The fixed disc of a screw-and-disc load brake in a hand hoist.

- Datum: the shoulder of the brake shaft, z = 0, on which the hub seats.
- Shaft: 18.8 mm round below the shoulder. Above it a hexagon, 16.4 mm across flats, is full for 8 mm. Further up comes a 16 mm thread, over which the hub is fitted.
- Stacked on the hub: a friction plate (52 outside, 33.4 inside, 3 thick), a 5 mm ratchet of 38 mm bore on a bushing of 33.1 mm bore, which is only 3.8 mm long and takes no clamp, and a second plate like the first. All are centred by the hub and turn on it.
- A drive nut clamps the stack. Its face has a socket 34 mm in diameter and 5 mm deep, and moves 1.2 mm closer as the plates wear.
- Worst case, at proof load: 6.2 kN of clamp, and 26 N m of friction torque from the plate to the shaft.
- The side plate lies at z = -1.
- Dry friction faces; 20,000 needed yearly.

The hub is a disc to press against and a boss to centre the stack. I make both in one forging of 42CrMo4, turned on both sides, then hardened and tempered.

The disc matches the plates at 52 mm and is 5 mm thick. The ratchet presses on the plate only from 38 to 52 mm, so the clamp acts about 6.05 mm outside the boss: 6,200 x 6.05 / (π x 32.9) = 363 N mm per mm, or about 87 MPa in bending. It stays flat enough for even wear.

The boss is 32.9 mm, a running fit for the bushing. It is 18.5 mm high, so it passes the whole stack and enters the nut's socket by 2.5 mm. The outer plate can't slip off its end, and 2.5 mm remains below the socket's floor, more than the 1.2 mm of wear.

A broached hexagon of 16.5 mm goes right through. It fits the shaft's flats and clears the 16 mm thread on the way down. The shoulder left outside the flats is only about 42 mm², so it carries about 150 MPa; that is one reason for a tempered alloy steel.

CAD program (OpenSCAD, mm):

```openscad
// Brake hub.

$fn = 96;

SLIP = 0.1; // of a machined shaft or hexagon in its hole
CHAMFER = 0.5;
PLATE = 4;
THICK_PLATE = 5;
CHAIN_Z = 48;
GAP = 28; // between the frames
BRAKE_FRAME_Z = CHAIN_Z + GAP / 2;
DECK_Z = BRAKE_FRAME_Z + PLATE;
DISC_D = 52;
BOSS_D = 33;
LINING_T = 3;
HUB_T = 5;
HUB_HEX = 16.5;
HUB_Z = DECK_Z + 1;
RATCHET_Z = HUB_Z + HUB_T + LINING_T;
NUT_Z = RATCHET_Z + THICK_PLATE + LINING_T;
SOCKET_H = 5;
HUB_H = NUT_Z + SOCKET_H / 2 - HUB_Z;

eps = 0.01;

module hub() {
    boss_r = (BOSS_D - SLIP) / 2;

    difference() {
        rotate_extrude()
            polygon([
                [0, 0],
                [DISC_D / 2, 0],
                [DISC_D / 2, HUB_T],
                [boss_r, HUB_T],
                [boss_r, HUB_H - CHAMFER],
                [boss_r - CHAMFER, HUB_H],
                [0, HUB_H]
            ]);

        translate([0, 0, -eps])
            cylinder(d = HUB_HEX / cos(30), h = HUB_H + 2 * eps, $fn = 6);
    }
}

hub();
```
